At the end of each arm of a drone this part carries the motor and houses and cools its speed controller, in drizzle and prop wash, under 90 N of lift and 2.6 N m; 3,000 are needed a year. From the rotor's axis, with heights from the arm's centre line, a 30 mm tube comes in from -x and ends at x = -40, under a clamp with 3.4 mm holes at x = -57 and -69, y = ±19.8, and the motor's 74 mm flange rests at z = 6 with a 68.6 mm spigot down to z = 3, where it has M3 threads on a 60 mm circle at 45 degrees to the arm. The 64 mm controller board has its underside at z = -9.5, screws at (0, ±27), transistors over a 42 x 22 mm heat pad, 1.5 mm thick when free, at y = -7 and a lamp at x = -28 that shines down through a 26 x 22 mm lens centred on x = -36, and its 10 mm lead arrives through the tube, whose end presses a sponge seal round the lead against this part, with its bore 2 mm below the tube's axis.

One piece has to carry load, shed heat and keep spray out, so I make it an aluminium die casting: a cup with a 2.4 mm wall, and a neck that cradles 36 mm of tube. Cup and cradle both open upward, so no slides are needed.

The floor is 2 mm thick at z = -10.5, which leaves 1 mm for the heat pad under the transistors. Eight fins below it stand in the wash. Four pillars rise to z = 3 under the motor, and its screws come up through them from below.

The lug beside the tube is 10 mm deep, for M3 threads that take the clamp. The lead enters by an 11 mm hole set 2 mm below the tube's axis, so the rim above stays whole for the motor to seal on. A 2 mm hole drains the floor. Threads and holes are drilled in a jig after casting.

The part in CadQuery (millimetres):

```python
"""Pod base."""

from math import cos, radians, sin, tan
import cadquery as cq

TUBE_D = 30  # sold ground to d10, a little under size
DRAFT = 1
CAST_DRAFT = 3
CLEAR = {2.5: 2.9, 3: 3.4, 4: 4.5}  # ISO 273 clearance holes
POD_D, POD_TOP, POD_BOTTOM = 74, 6, -12.5
POD_WALL = 2.4
POD_FLOOR = -10.5
NECK_L, NECK_R, TUBE_STOP = 76, 17.5, 40
POD_LUG = (-63, 22, 48)  # middle, length, width
POD_SCREWS = [(x, y) for x in (-57, -69) for y in (19.8, -19.8)]
LUG_BOTTOM = -4
SEAL_OFFSET = 2
CABLE_HOLE, DRAIN, DRAIN_D = 11, (20, 12), 2  # through the pod's wall and floor
MOTOR_PCD, MOTOR_SEAT = 60, 3
FIN_Z = -16
LENS_X, LENS_Z, LENS = -36, -18, (26, 22, 9)
LAMP_X, LAMP_WINDOW = -28, 6
ESC_Z = -9.5
ESC_SCREWS = [(0, 27), (0, -27)]


def lean(height, angle=DRAFT):
    return abs(height) * tan(radians(angle))


def polar(r, angle):
    return r * cos(radians(angle)), r * sin(radians(angle))


def bolt_circle(d):
    return [polar(d / 2, angle) for angle in (45, 135, 225, 315)]


def turned(profile):
    """Revolves (radius, height) points about z."""
    return cq.Workplane("XZ").polyline(profile).close().revolve(360, (0, 0, 0), (0, 1, 0))


def posts(spots, d, root, tip, draft=DRAFT):
    """Round bosses of diameter d at the tip; they widen toward the root by their draft."""
    post = turned([(0, root), (d / 2 + lean(tip - root, draft), root), (d / 2, tip), (0, tip)]).val()
    return cq.Workplane("XY").pushPoints(spots).eachpoint(lambda loc: post.moved(loc))


def holes(spots, d, start, end, plane="XY"):
    return cq.Workplane(plane).workplane(offset=start).pushPoints(spots).circle(d / 2).extrude(end - start)


def pad(x, y, length, width, corner, root, tip, draft=DRAFT):
    """A drafted rib or lug with the given sizes at its tip."""
    grow = lean(tip - root, draft)
    wide = cq.Sketch().rect(length + 2 * grow, width + 2 * grow).vertices().fillet(corner + grow)
    narrow = cq.Sketch().rect(length, width).vertices().fillet(corner)
    return (
        cq.Workplane("XY", origin=(x, y, root))
        .placeSketch(wide, narrow.moved(cq.Location(cq.Vector(0, 0, tip - root))))
        .loft(ruled=True)
    )


def trough(r, start, end, draft, top):
    """A round-bottomed section along x, with drafted sides up to the height top."""
    x, y = polar(r, -draft)
    wide = r / cos(radians(draft)) + lean(top, draft)
    return (
        cq.Workplane("YZ", origin=(start, 0, 0))
        .moveTo(-x, y)
        .threePointArc((0, -r), (x, y))
        .lineTo(wide, top)
        .lineTo(-wide, top)
        .close()
        .extrude(end - start)
    )


def beyond(x, z, angle):
    """All the room on one side of a plane through (x, z), whose normal leans from z toward x by the angle."""
    normal = (sin(radians(angle)), 0, cos(radians(angle)))
    plane = cq.Plane(origin=(x, 0, z), xDir=(0, 1, 0), normal=normal)
    return cq.Workplane(plane).rect(4 * NECK_L, 4 * NECK_L).extrude(4 * NECK_L)


def tube_bed():
    """The room of the tube in the pod's neck; its end leans 1.5 degrees, to leave the mould."""
    bed = trough(TUBE_D / 2, -2 * NECK_L, 0, CAST_DRAFT, POD_TOP)
    return bed.intersect(beyond(-TUBE_STOP, -TUBE_D / 2, -88.5))


drilled = True

r, inner = POD_D / 2, POD_D / 2 - POD_WALL
floor_r = inner - lean(POD_TOP - POD_FLOOR, CAST_DRAFT)

base = trough(NECK_R, -NECK_L, -25, 2, POD_TOP).intersect(beyond(-NECK_L, POD_TOP, 88.5))
base = base.union(
    turned([(0, POD_BOTTOM), (r - 1.5, POD_BOTTOM), (r - 0.5, POD_BOTTOM + 1), (r, POD_TOP), (0, POD_TOP)])
)
base = base.union(
    cq.Workplane("XY", origin=(0, 0, POD_TOP))
    .polyline([(-25, -26.5), (-25, 26.5), (-47, 16), (-47, -16)])
    .close()
    .extrude(-(POD_TOP - POD_BOTTOM - 2), taper=2)
)
base = base.union(pad(POD_LUG[0], 0, *POD_LUG[1:], 4, POD_TOP, LUG_BOTTOM, 2))
base = base.union(pad(LENS_X, 0, *LENS[:2], 6, -8, LENS_Z, 2))
for y in range(-21, 22, 6):  # cooling fins
    reach = (27 ** 2 - y ** 2) ** 0.5
    base = base.union(
        pad(max(reach - 19, 0) / 2, y, reach + min(reach, 19), 1.8, 0.8, POD_BOTTOM + 0.5, FIN_Z, 5)
    )
base = base.union(posts(ESC_SCREWS, 6, POD_BOTTOM + 0.5, FIN_Z - 1, CAST_DRAFT))
base = base.cut(
    turned([(0, POD_FLOOR), (floor_r - 1, POD_FLOOR), (floor_r, POD_FLOOR + 1), (inner, POD_TOP), (0, POD_TOP)])
)
base = base.cut(tube_bed())
motor_pad = pad(MOTOR_PCD / 2 + 1.2, 0, 8.8, 6.5, 2, POD_FLOOR - 0.5, MOTOR_SEAT, CAST_DRAFT)
for angle in (45, 135, 225, 315):
    base = base.union(motor_pad.rotate((0, 0, 0), (0, 0, 1), angle))
base = base.union(posts(ESC_SCREWS, 6, POD_FLOOR - 0.5, ESC_Z, CAST_DRAFT))
if drilled:
    base = base.cut(holes(POD_SCREWS, 3, POD_TOP, LUG_BOTTOM))
    base = base.cut(holes(bolt_circle(MOTOR_PCD), CLEAR[3], POD_BOTTOM, MOTOR_SEAT))
    base = base.cut(holes(ESC_SCREWS, 2.5, ESC_Z, FIN_Z - 1))
    base = base.cut(holes([(LAMP_X, 0)], LAMP_WINDOW, LENS_Z, ESC_Z))
    base = base.cut(
        holes([(0, -SEAL_OFFSET)], CABLE_HOLE, -TUBE_STOP - 1, 2 - inner, "YZ")
    )  # the rim above it stays whole
    base = base.cut(holes([DRAIN], DRAIN_D, POD_BOTTOM, POD_FLOOR))

result = base
```
